- Job: close the mains-cord end of a laboratory vacuum pump, let cooling air through and carry the cord gland and fuse holder.
- Datum: middle of the width; heights above the bench.
- End face: 118 mm wide, from height 8 to 160 mm. ST4.2 × 25 screws enter it at (±49, 152), (±27, 34) and (±27, 14) mm.
- A 92 mm fan turns behind the cover, centred at height 93 mm. A 12 mm test finger must not pass.
- The mains bay lies below the housing's floor, which spans heights 40 to 43 mm. A 3 mm foam strip on the floor's end is to be pressed to 2.2 mm. Liquid splashed in must stay out of the bay.
- Seen from outside, at height 24 mm: M16 gland 9 mm right, 19 mm across flats, its inner nut 22 mm; fuse holder 13 mm left, 12.5 mm thread with a flat 5.65 mm from its axis, 15 mm flange.
- Wiped with ethanol; rooms at 5 to 40 °C.
- 2,000 a year.

This cover encloses mains parts and combines a grille, a shelf and screw posts, so it is moulded in flame-retardant PC-ABS V0. Ethanol resistance is still to be tested.

- **Grille:** it opens over a 102 mm circle, wider than the fan. The slots are 7.2 mm wide at the face and 7.0 mm at the back of the plate, from 1° of draft, so the 12 mm finger stays out.
- **Shelf:** a 2.2 mm shelf roofs the mains bay. It starts 2.2 mm from the housing, which sets the foam's squeeze. Its top lies about level with the lowest slot, where a spill can run out.
- **Panel:** the face is bowed at 151 mm radius, so gland and fuse holder get a flat seat 43 mm wide and 2 mm thick.
- **Against turning:** the fuse hole has a flat. Ribs above and below the gland's nut hold it with 0.15 mm of play, so the gland is tightened from outside with one spanner.
- **Screws:** sunk posts leave 2.5 mm under each head.

The model, in CadQuery:

```python
"""Cord cover, lying with its back on z = 0: y is the height above the bench, and the outside faces +z.

Seen from outside, +x is to the right; GLAND_X and FUSE_X count to the left.
"""

import math
import cadquery as cq

WIDTH = 118
CORNER = 3
BASE_Z = 8
DECK_Z = 160
AXIS_Z = 93  # motor shaft, and middle of the grilles
TOP_PORT, MID_PORT, LOW_PORT = (49, 152), (27, 34), (27, 14)
WALL, DRAFT = 2.5, 1
INSIDE_R = 1.3
COVER_D, BOW_R, COVER_ROOM = 19, 151, 15
SLOTS, SLOT_PITCH, SLOT_W, SLOT_DEEP = 11, 9.6, 7.2, 4
PLATE_BACK = SLOT_DEEP + WALL  # the louvres run on behind the plate without a step
THROAT = SLOT_W - 2 * PLATE_BACK * math.tan(math.radians(DRAFT))  # of a slot, where the mould parts
GRILLE_TOP = AXIS_Z + ((SLOTS - 1) * SLOT_PITCH + THROAT) / 2 + WALL
WINDOW_D, BAR_X, BAR_W = 102, 25, 3
SINK_D, COVER_HOLE, BOSS_D, BOSS_CORE = 9, 5, 12, 6.5
SHELF_Z = 40.3
SHELF_T = 2.2
SEAL_GAP = 2.2
COVER_SCREWS = [(s * x, z, seat) for (x, z), seat in ((TOP_PORT, 6), (MID_PORT, 12), (LOW_PORT, 12)) for s in (-1, 1)]
PANEL_Z, PANEL_T, PANEL_H = 24, 2, 26
PANEL_FACE = COVER_ROOM + PANEL_T
CORD_PANEL_W, GLAND_X, GLAND_HOLE, FUSE_X, FUSE_HOLE = 43, -9, 16.2, 13, 12.7
FUSE_FLAT, GLAND_NUT, GLAND_NUT_H = 5.65, 22, 5  # a flat keeps the fuse holder from turning, and ribs the gland's nut
FIT = 0.1


def lean(height, angle=DRAFT):
    return height * math.tan(math.radians(angle))


def rounded(width, low, high, corner, z=0):
    """A rectangle with rounded corners between two heights, ready to extrude."""
    outline = cq.Sketch().rect(width, high - low).vertices().fillet(corner)
    return cq.Workplane("XY", origin=(0, (low + high) / 2, z)).placeSketch(outline)


def bow(back):
    """All that lies more than `back` behind the cover's bowed face."""
    return (
        cq.Workplane("XZ", origin=(0, AXIS_Z, COVER_D - BOW_R))
        .circle(BOW_R - back)
        .extrude(DECK_Z, both=True)
    )


def hollow(low, high, back):
    """The room between two heights, up to `back` behind the bowed face."""
    return rounded(WIDTH - 2 * WALL, low, high, 2).extrude(COVER_ROOM, taper=DRAFT).intersect(bow(back))


def bay(low, high):
    """The room behind a plain band of the cover, with rounded corners."""
    room = hollow(low, high, WALL).edges("|Y and >Z").fillet(15)
    roof = room.faces().filter(lambda f: f.normalAt().z > 0.5).vals()
    edges = [e for f in roof for e in f.Edges()]
    rim = [e for e in edges if sum(e.isSame(other) for other in edges) == 1]
    return room.newObject(rim).fillet(INSIDE_R)


def hoops(count, width, z):
    """Bars above z that follow the bow at the louvres' pitch, `width` wide at the back of the plate and widening outward."""
    inner, outer = width / 2 - lean(COVER_D), width / 2 + lean(COVER_D)
    r = BOW_R - PLATE_BACK
    above = cq.Workplane("XY", origin=(0, AXIS_Z, z)).box(
        4 * WIDTH, 4 * WIDTH, 4 * COVER_D, centered=(True, True, False)
    )
    bar = (
        cq.Workplane("XY", origin=(0, AXIS_Z, COVER_D - BOW_R))
        .polyline([(r - COVER_D, inner), (r - COVER_D, -inner), (r + COVER_D, -outer), (r + COVER_D, outer)])
        .close()
        .revolve(360, (0, 0, 0), (0, 1, 0))
        .intersect(above)
        .val()
    )
    bars = [bar.moved(cq.Location((0, (i - (count - 1) / 2) * SLOT_PITCH, 0))) for i in range(count)]
    return cq.Workplane(obj=cq.Compound.makeCompound(bars))


def posts(seats, d, taper):
    """A round post on the axis of each cover screw, d across at z; `seats` gives z and length from the screw's seat."""
    cones = []
    for x, y, seat in COVER_SCREWS:
        z, length = seats(seat)
        cones.append(cq.Solid.makeCone(d / 2, d / 2 + lean(length, taper), length, cq.Vector(x, y, z)))
    return cq.Workplane(obj=cq.Compound.makeCompound(cones))


def cover_room():
    """The hollow behind a cover, round its ribs, shelf and bosses."""
    low, high = BASE_Z + WALL, DECK_Z - WALL
    return (
        rounded(WIDTH - 2 * WALL, low, high, 2)
        .extrude(SEAL_GAP, taper=DRAFT)
        .union(bay(low, SHELF_Z - SHELF_T / 2))
        .union(hollow(SHELF_Z + SHELF_T / 2, high, PLATE_BACK))
        .union(bay(GRILLE_TOP, high))
        .cut(hoops(SLOTS - 1, SLOT_PITCH - THROAT, SEAL_GAP))
        .cut(posts(lambda seat: (0, COVER_D), BOSS_D, DRAFT))
        .union(posts(lambda seat: (0, seat - WALL), BOSS_CORE, -DRAFT))
    )


def cover():
    window = cq.Workplane(
        obj=cq.Solid.makeCone(WINDOW_D / 2, WINDOW_D / 2 + lean(COVER_D), COVER_D, cq.Vector(0, AXIS_Z, 0))
    )
    foot = BAR_W / 2 + lean(COVER_D)
    for x in (-BAR_X, BAR_X):
        window = window.cut(
            cq.Workplane("XZ", origin=(x, 0, 0))
            .polyline([(-foot, 0), (foot, 0), (BAR_W / 2, COVER_D), (-BAR_W / 2, COVER_D)])
            .close()
            .extrude(-DECK_Z)
        )
    uncut = bow(SLOT_DEEP).cut(window)
    slots = hoops(SLOTS, THROAT, 0.2).cut(uncut)
    holes = (
        cq.Workplane("XY")
        .pushPoints([(x, y, seat - WALL) for x, y, seat in COVER_SCREWS])
        .cylinder(WALL, COVER_HOLE / 2, centered=(True, True, False))
    )
    return (
        rounded(WIDTH, BASE_Z, DECK_Z, CORNER)
        .extrude(COVER_D + 1, taper=DRAFT)
        .intersect(bow(0))
        .faces(">Z")
        .edges()
        .fillet(1.5)
        .cut(posts(lambda seat: (seat, COVER_D), SINK_D, DRAFT))
        .cut(holes)
        .cut(slots)
        .cut(cover_room())
    )


def panelled_cover(width):
    """A cover with a flat seat for what is mounted in it."""
    seat = rounded(width, PANEL_Z - PANEL_H / 2, PANEL_Z + PANEL_H / 2, 4, PANEL_FACE).extrude(WALL)
    return cover().cut(seat)


gland_hole = (
    cq.Workplane("XY", origin=(-GLAND_X, PANEL_Z, PANEL_FACE))
    .circle(GLAND_HOLE / 2)
    .extrude(-2 * WALL)
)

flat = FUSE_FLAT + FIT
half = math.sqrt((FUSE_HOLE / 2) ** 2 - flat**2)
fuse_hole = (
    cq.Workplane("XY", origin=(-FUSE_X, PANEL_Z, PANEL_FACE))
    .moveTo(flat, half)
    .threePointArc((-FUSE_HOLE / 2, 0), (flat, -half))
    .close()
    .extrude(2 * WALL, both=True)
)

part = panelled_cover(CORD_PANEL_W).cut(gland_hole).cut(fuse_hole)

nut = GLAND_NUT + 3 * FIT
for low, high in ((BASE_Z + 2, PANEL_Z - nut / 2), (PANEL_Z + nut / 2, SHELF_Z)):
    ribs = (
        cq.Workplane("XY", origin=(-GLAND_X, (low + high) / 2, COVER_ROOM))
        .rarray(8, 1, 2, 1)
        .rect(1.5, high - low)
        .extrude(-GLAND_NUT_H, taper=DRAFT)
    )
    part = part.union(ribs)

result = part
```
